When a breaker opens, its drive bar runs against an oil dashpot at the left end of the box. This part carries the dashpot on the end plate.

- The end plate is 3 mm stainless 304, between side walls 214 mm apart.
- The dashpot's axis is square to the plate, midway between the walls. A ledge lies 9.3 mm below the axis, along the plate, and reaches 13 mm out from it.
- The dashpot is 30 mm across and screws in by an M8 stud, 12 mm long. From its foot to the face that stops the bar it measures 57 mm.
- That face must stand 73 mm from the end plate.
- The springs release at most 26 J, and the dashpot's stroke is 5.5 mm: 26 / 0.0055 = 4.7 kN mean force toward the plate.
- 10,000 operations, in a closed box in coastal air.
- 1,500 a year.

A mean force of 4.7 kN on the middle of a 3 mm sheet would leave it bulged. A stiff bar across the plate leads the blow out to the side walls instead.

Its thickness is set by the stop face: 73 - 57 = 16 mm. For the same width, that is (16 / 3)³ = 150 times as stiff as the sheet. It also takes the whole 12 mm stud, so the dashpot seats on its shoulder and not on the stud's tip.

The bar is 204 mm long, which leaves 5 mm at each wall. It is 30 mm high, but the thread isn't in the middle: only 8 mm lie below the axis, as the ledge begins at 9.3 mm. The other 22 mm lie above, behind the dashpot's upper half.

Alone, the bar is too weak. Between the walls the mean force bends it with 4,700 × 214 / 4 = 251,000 N mm, and beside the thread its section modulus is 22 × 16² / 6 = 939 mm³: 268 MPa, where 304 yields at about 210. So it must be welded to bend as one with the end plate: a 3 mm fillet along the whole upper edge and both ends, as the ledge leaves only 1.3 mm under the lower edge. With a strip of the plate 60 mm high, the section modulus is 1,640 mm³ and the stress 153 MPa. That allows the dashpot's force a peak of 6.4 kN. The long fillet carries 145 N per mm, or 69 MPa in its throat.

All this is a piece of flat bar, sawn to length, with one tapped hole. Stainless 304 welds to the end plate without a change of metal.

The model, in build123d:

```python
"""Dashpot seat. A flat bar across the left end plate, which leads the blow into the side walls."""

from build123d import *

DASHPOT_SEAT = (16, 30, 204)
DASHPOT_STUD = (8, 12)
CUT = Mode.SUBTRACT
ON_FLOOR = (Align.CENTER, Align.CENTER, Align.MIN)


def rod(d, z0, z1, mode=Mode.ADD):
    with Locations((0, 0, min(z0, z1))):
        Cylinder(d / 2, abs(z1 - z0), align=ON_FLOOR, mode=mode)


def bore(d, z0, z1):
    rod(d, z0, z1, CUT)


def block(xs, ys, zs, mode=Mode.ADD):
    with Locations((sum(xs) / 2, sum(ys) / 2, sum(zs) / 2)):
        Box(*(abs(b - a) for a, b in (xs, ys, zs)), mode=mode)


t, high, long = DASHPOT_SEAT
with BuildPart() as part:
    block((-long / 2, long / 2), (-t / 2, high - t / 2), (0, t))
    bore(DASHPOT_STUD[0], 0, t)

result = part.part
```
